A 9.8 t vehicle is craned by four points, two on its nose and two on its stern, each on an upright face of 20 mm wear steel, 450 HB. An equalising spreader keeps the slings vertical and shares the load, so the worst point carries 28 kN straight up. The shackles have 25 mm pins and jaws 36 mm wide, and need their pin about 95 mm out from the face to swing freely.

At the nose a moving arm passes underneath. With zero at the face and at the point's own reference height, the arm's top reaches 59 mm below zero at 105 mm out, and 32 mm below at 140 mm out. Keep at least 15 mm from it. The upright face ends 42 mm below zero at the nose, and 48 mm above zero at the stern. One shape should serve all four places; that makes 80 a year.

I make it a flat lug, laser cut from 20 mm S355 and welded by its edge. It goes into the 36 mm jaw with room to tilt, and is as thick as the plate that it stands on.

The hole is 28 mm for the 25 mm pin, 95 mm out. The root is 75 mm high, and bending there settles the size: 28 kN × 95 mm = 2.66 kN m, over 20 × 75² / 6 = 18,750 mm³, is 142 MPa. That is 2.4 times below yield, which is 345 MPa at this thickness. Above the hole 21 mm of plate remain.

The weld carries the same bending, so it is a fillet all round, of 7 mm throat along the two sides. Across the two ends the throat is 4 mm, with legs of 6 mm: the face runs on for only 7 mm below the lug at the nose and 8 mm above it at the stern, and a throat of 7 mm would need 10. Sides and ends give 2 × 7 × 75² / 6 + 2 × 4 × 20 × 37.5 = 19,125 mm³, which makes 139 MPa. The face is hardened steel, where a weld can crack as it cools, so it needs low-hydrogen filler and the preheat that the plate's maker gives.

A plain rectangle would put its lower outer corner at 35 mm below zero, 140 out, where the arm comes up to 32 below. So that corner is cut off on a slant from 105 mm out, which leaves nearly 20 mm to the arm. The outer corners are rounded to 15 mm so that they don't cut slings.

The part in OpenSCAD (millimetres):

```openscad
// Lifting eye. Stands on x = 0 and reaches toward -x.

$fn = 96;

ARMOUR = 20;
ROUND = 15;
eps = 1;

// The plate runs past x = 0 before rounding, so its foot is cut off square.
module outline() {
    difference() {
        offset(r = ROUND) offset(delta = -ROUND)
            polygon([
                [2 * ROUND, -35], [2 * ROUND, 40],
                [-140, 40], [-140, 5], [-105, -35]
            ]);
        translate([0, -35 - eps])
            square([2 * ROUND + eps, 75 + 2 * eps]);
    }
}

module holes(points, d) {
    for (p = points)
        translate(p) circle(d = d);
}

linear_extrude(height = ARMOUR)
    difference() {
        outline();
        holes([[-95, 5]], 28);
    }
```
